Two status lights on a server's backplane have to be seen at the front of a drive tray. This part brings them there. Sizes run from the tray frame's front edge, its underside and the inner face of its left rail.

- LEDs: 172 mm back, 9 and 16 mm up, about 1 mm in from the rail.
- Front windows: 3.35 mm high and 2.2 mm wide, 8.75 and 18.25 mm up, with their middle 0.9 mm in from the rail, ending 6.5 mm ahead of the frame.
- Channel between rail and drive: 2.25 mm. Screw seats fill it up to 12 mm high, within 5 mm of 39.4, 99.4 and 141 mm back.
- Three hooks on the rail, open to the front, 1.6 mm high with 1.29 mm beneath: 53 to 56 and 122.4 to 125.4 back at 16.75 up, and 157 to 160 back at 12.5 up.
- Top lip of the rail, over the channel: underside 21.2 mm up, falling from 150 mm back to 17.8 mm up at 170 back.
- The bezel goes on after this part. Its front plate ends at the frame's front edge, and its body reaches 20.5 mm into the frame, 2.15 mm in from the rail. Its shield has three leaves that press on the rail 13 to 21 mm back, each 4 mm high, with their middles 4.2, 13.5 and 22.8 mm up.
- The two signals must stay distinct. Flame class V-0. 200,000 a year.

Clear polycarbonate V0 carries the light by total reflection, so the mould is polished and the path bends gently, with radii of 8 mm. Each signal has its own guide, 2.6 mm high and 1.7 mm thick, which leaves about 0.5 mm to the drive.

Both guides run above the screw seats, the lower one with its edge at 13 mm. They drop to the LEDs only behind the last screw. The rear ends flare to 3.6 mm to catch more light and stop 1 mm short of the LEDs. The noses end 0.7 mm inside the front.

Six bridges tie the guides into one piece. They are only 1.05 mm thick, so that three of them slide under the hooks, and small, so that little light crosses over. The foremost stands 0.3 mm behind the bezel's front plate, which keeps the pipe from sliding out of the hooks. The gate sits on a bridge and leaves the guides unscarred. Brightness at the front is still to be tested.

The part in CadQuery (millimetres):

```python
"""Light pipe. x runs from the frame's front edge, z from its underside, and y from the tray's middle: the rail's inner face is at y = wall_y."""

import math

import cadquery as cq

seat_y = 51  # 102 clear for a drive 101.6 wide
seat_h = 2.05
wall_y = seat_y + seat_h
height = 27
mid = height / 2
taper = 0.5
guide_h, guide_t, guide_r, bridge_t, flare_l, flare_h = 2.6, 1.7, 8, 1.05, 8, 1
pipe_y, nose_x, pipe_end = wall_y - 0.05, -5.8, 171
noses, runs, mouths = (mid + 4.75, mid - 4.75), (19.2, 14.3), (16, 9)
guides = [[(nose_x, noses[0]), (8, noses[0]), (18, runs[0]), (149, runs[0]), (166, mouths[0]), (pipe_end, mouths[0])],
          [(nose_x, noses[1]), (27, noses[1]), (35, runs[1]), (145, runs[1]), (153, mouths[1]), (pipe_end, mouths[1])]]
bridges = [(0.3, 2.2, 9, 18), (25, 27, 9, 19), (53, 55.6, 15, 19), (82, 84, 15, 19), (122.3, 124.8, 15, 19), (153.5, 159.2, 9.5, 17.5)]


def section(x, z, way):
    """The drafted cross-section of a guide at a point of its middle line, which runs at the angle way."""
    plane = cq.Plane(origin=(x, pipe_y, z), xDir=(0, -1, 0), normal=(math.cos(way), 0, math.sin(way)))
    wide = guide_h / 2
    narrow = wide - guide_t * math.tan(math.radians(4 * taper))
    return cq.Workplane(plane).polyline([(0, -wide), (guide_t, -narrow), (guide_t, narrow), (0, wide)]).close()


def strip(points, radius):
    """A guide along a middle line, whose inner corners are rounded with the radius."""
    ways = [math.atan2(z1 - z0, x1 - x0) for (x0, z0), (x1, z1) in zip(points, points[1:])]
    pieces = []
    x, z = points[0]
    for (x1, z1), way, after in zip(points[1:], ways, ways[1:] + ways[-1:]):
        turn = after - way
        setback = radius * math.tan(abs(turn) / 2)
        pieces.append(section(x, z, way).extrude(math.hypot(x1 - x, z1 - z) - setback))
        if turn:
            side = math.copysign(1, turn)
            bend = section(x1 - setback * math.cos(way), z1 - setback * math.sin(way), way)
            pieces.append(bend.revolve(math.degrees(abs(turn)), (0, -side * radius), (side, -side * radius)))
        x, z = x1 + setback * math.cos(after), z1 + setback * math.sin(after)
    body = pieces[0]
    for piece in pieces[1:]:
        body = body.union(piece)
    return body


def span(x, y, z):
    return cq.Workplane().box(x[1] - x[0], y[1] - y[0], z[1] - z[0], centered=False).translate((x[0], y[0], z[0]))


back = cq.Workplane("XZ", origin=(0, pipe_y, 0))

pipe = strip(guides[0], guide_r).union(strip(guides[1], guide_r))

# the ends have the same draft as the sides
pipe = pipe.intersect(
    back.center((nose_x + pipe_end) / 2, mid)
    .rect(pipe_end - nose_x, 2 * height)
    .extrude(guide_t, taper=4 * taper)
)

for z in mouths:
    # the mouth widens toward its LED
    pipe = pipe.union(
        back.polyline([(pipe_end - flare_l, z), (pipe_end, z - guide_h / 2 - flare_h), (pipe_end, z)])
        .close()
        .extrude(guide_t, taper=4 * taper)
    )

for x0, x1, z0, z1 in bridges:
    pipe = pipe.union(span((x0, x1), (pipe_y - bridge_t, pipe_y), (z0, z1)))

result = pipe
```
